Users of a small centrifuge set the run time with a pointer knob on the front. Please design the scale behind it.

All sizes are from the timer's axis and the case's flat front face. The timer's threaded bush is 10 mm in diameter and stands 5.3 mm out of the face; its nut is 2 mm thick and should clamp your part too. The knob turns just in front of the nut's seat, and its pointer reaches 20 mm from the axis. It runs back at 72 degrees a minute from at most 350 degrees, with zero straight up. Users must read ten seconds.

You may use 75 mm to either side, 100 mm above and 60 mm below. The scale is wiped daily with detergent or 70% ethanol and must stay legible. We build 1,500 a year.

Printed marks would wear under daily ethanol, so the scale is engraved. A laser cuts the outline and the marks in 5052-H32 aluminium.

Ten seconds are 12 degrees, so the circle carries thirty ticks. Minutes are 5 mm long, half minutes 4 mm and the rest 2.5 mm, so the eye can count without numerals. The ticks start at 21.5 mm radius, just outside the pointer's 20 mm, and stay visible at every setting. Lines are 0.5 mm wide and 0.3 mm deep.

The plate is 2.5 mm thick. With the 2 mm nut it uses 4.5 of the bush's 5.3 mm, so the nut gets its full thread. A 10.2 mm hole centres the scale on the bush. The outline is 122 × 99 mm with its middle 15 mm above the axis. The broad back is bonded to the case, so the plate can't turn under the nut.

The part in build123d (millimetres):

```python
"""Dial plate."""

from build123d import *

DIAL_W, DIAL_H, DIAL_T, DIAL_Z, TIMER_Z = 122, 99, 2.5, 104, 89
SCALE_R, TICK_W, TICK_DEEP = 21.5, 0.5, 0.3
TICKS = [5, 2.5, 2.5, 4, 2.5, 2.5] * 5  # lengths, one every ten seconds
TIMER_HOLE = 10.2

with BuildPart() as dial:
    with BuildSketch(), Locations((0, DIAL_Z - TIMER_Z)):
        RectangleRounded(DIAL_W, DIAL_H, 0.8)
    extrude(amount=DIAL_T)
    Hole(TIMER_HOLE / 2)
    with BuildSketch(Plane.XY.offset(DIAL_T)):
        Circle(SCALE_R + TICK_W / 2)
        Circle(SCALE_R - TICK_W / 2, mode=Mode.SUBTRACT)
        for place, length in zip(PolarLocations(SCALE_R, len(TICKS), 90), TICKS):
            with Locations(place):
                Rectangle(length, TICK_W, align=(Align.MIN, Align.CENTER))
    extrude(amount=-TICK_DEEP, mode=Mode.SUBTRACT)

result = dial.part
```
